For the 10:1 planetary stage of a hand prosthesis we need the fixed outer gear.

It sits in a steel drum with a bore of 19.3 mm, 2.5 mm deep from the drum's end to a washer. The drum's wall is 0.82 mm thick there. Three planets run inside on a 4.5 mm orbit. They have 24 teeth of module 0.3, pressure angle 25°, profile shift −0.6 and a tip diameter of 7.5 mm, and are 2.4 mm wide and case-hardened. The sun has six teeth.

At stall the gear must pass 0.75 N m into the drum without slipping. It runs in traction grease. 250 a year.

Six sun teeth and two planets across give 6 + 2 × 24 = 54 teeth, and 1 + 54 / 6 = 10. With the planets' own shift of −0.6 the orbit stays at 4.5 mm.

The teeth run from a 15.4 mm bore to 16.62 mm at their roots and are open at both ends, so a broach can pass straight through. That leaves a wall of only 1.36 mm, which hardening could distort. The blank is therefore turned from 42CrMo4 that is sold tempered, and nothing is heat-treated after the teeth are cut.

The outside is ground to 19.33 mm. Pressed in with 0.03 mm, it bears on the drum with about 17 MPa. At a friction of 0.1 this holds over 2 N m, well above the 0.75 needed, so there is no key. The open end has a chamfer that leads the planets in.

CAD program (build123d, mm):

```python
"""Ring gear. Z runs along its axis: the face on the washer is at -0.6, and the open face, flush with the drum's end, at 1.9."""

import math
from build123d import *

CUT = Mode.SUBTRACT


def polar(radius, angle, centre=(0, 0)):
    return centre[0] + radius * math.cos(math.radians(angle)), centre[1] + radius * math.sin(math.radians(angle))


def bearing_of(start, end):
    return math.degrees(math.atan2(end[1] - start[1], end[0] - start[0]))


RING_TEETH = (0.3, 54, -0.6, 16.62, 0, 25)
RING_BORE = 15.4
BACKLASH, FINE_BACKLASH = 0.03, 0.02


def pitch_radius(teeth):
    return teeth[0] * teeth[1] / 2 / math.cos(math.radians(teeth[4]))


DRUM_ENDS = (-9.5, 1.9)
RING_SEAT = 19.3
RING_START = -0.6
RING_FIT = 0.03


def upward(edges):
    face = Face(Wire(edges))
    return face if face.normal_at().Z > 0 else -face


def contour(profile):
    """A turned profile of (diameter, z) or (diameter, z, chamfer), as points (radius, z)."""
    corners, points = [(p[0] / 2, p[1]) for p in profile], []
    for k, (corner, given) in enumerate(zip(corners, profile)):
        sides = (corners[k - 1], corners[(k + 1) % len(corners)])
        points += [polar(given[2], bearing_of(corner, side), corner) for side in sides] if len(given) > 2 else [corner]
    return points


def half_section(profile):
    return Face(Wire.make_polygon([(r, 0, z) for r, z in contour(profile)]))


def sleeve(bore, outside, start, end, chamfer=0.1):
    return [(bore, start, chamfer) if bore else (0, start), (outside, start, chamfer), (outside, end, chamfer), (bore, end, chamfer) if bore else (0, end)]


def flank(teeth, backlash=BACKLASH, start=None):
    """One flank from root to tip, as (radius, degrees from the tooth's middle): the hob's trochoid, then the involute."""
    module, count, shift, tip, helix, pressure = teeth
    angle = math.atan(math.tan(math.radians(pressure)) / math.cos(math.radians(helix)))
    r, drop = pitch_radius(teeth), (1.25 - shift) * module
    half = math.pi * r / count / 2 + shift * module * math.tan(angle) - backlash / 2
    rolls = [] if start else [drop / math.tan(angle) * k / 3 for k in range(4)]
    points = [(math.hypot(r - drop, s), (half + drop * math.tan(angle) + s) / r - math.atan2(s, r - drop)) for s in rolls]
    low = start or points[-1][0]
    for k in range(0 if start else 1, 6):
        at = math.acos(r * math.cos(angle) / (radius := low + (tip / 2 - low) * k / 5))
        points.append((radius, half / r + math.tan(angle) - angle - math.tan(at) + at))
    return [(radius, math.degrees(a)) for radius, a in points]


def toothed(teeth, z=0, turn=0, backlash=BACKLASH, start=None, root=None):
    """A gear's section, with a tooth at the angle turn."""
    side, pitch, edges = flank(teeth, backlash, start), 360 / teeth[1], []
    (low, wide), (high, narrow) = side[0], side[-1]
    for middle in (turn + k * pitch for k in range(teeth[1])):
        at = lambda r, a: Vector(*polar(r, middle + a), z)
        edges += [Edge.make_spline([at(r, -a) for r, a in side]), Edge.make_three_point_arc(at(high, -narrow), at(high, 0), at(high, narrow)),
                  Edge.make_spline([at(r, a) for r, a in side[::-1]]), Edge.make_three_point_arc(at(low, wide), at(root or low, pitch / 2), at(low, pitch - wide))]
    return upward(edges)


def cones(points, d, z, tip, plane=Plane.XY, tip_d=0):
    """Drill points and countersinks: d across at z, running out at tip."""
    with Locations(*[plane * Pos(*p, (z + tip) / 2) for p in points]):
        Cone(*((d / 2, tip_d / 2) if tip > z else (tip_d / 2, d / 2)), abs(tip - z), mode=CUT)


def lead_in(points, d, z, way, size=0.3):
    cones(points, d + 2 * size, z, z + way * size, tip_d=d)


RING_GEAR = [*sleeve(RING_BORE, RING_SEAT + RING_FIT, RING_START, DRUM_ENDS[1])[:3], (RING_BORE, DRUM_ENDS[1], 0.3)]


def ring_gaps(z=0):
    return toothed(RING_TEETH, z, 180 / RING_TEETH[1], -FINE_BACKLASH, RING_BORE / 2)


with BuildPart() as ring:
    revolve(half_section([(0, RING_START), *RING_GEAR[1:3], (0, DRUM_ENDS[1])]), Axis.Z)
    extrude(ring_gaps(RING_START), 5, mode=CUT)
    lead_in([(0, 0)], RING_BORE - 0.2, DRUM_ENDS[1], -1, RING_GEAR[3][2] + 0.1)

result = ring.part
```
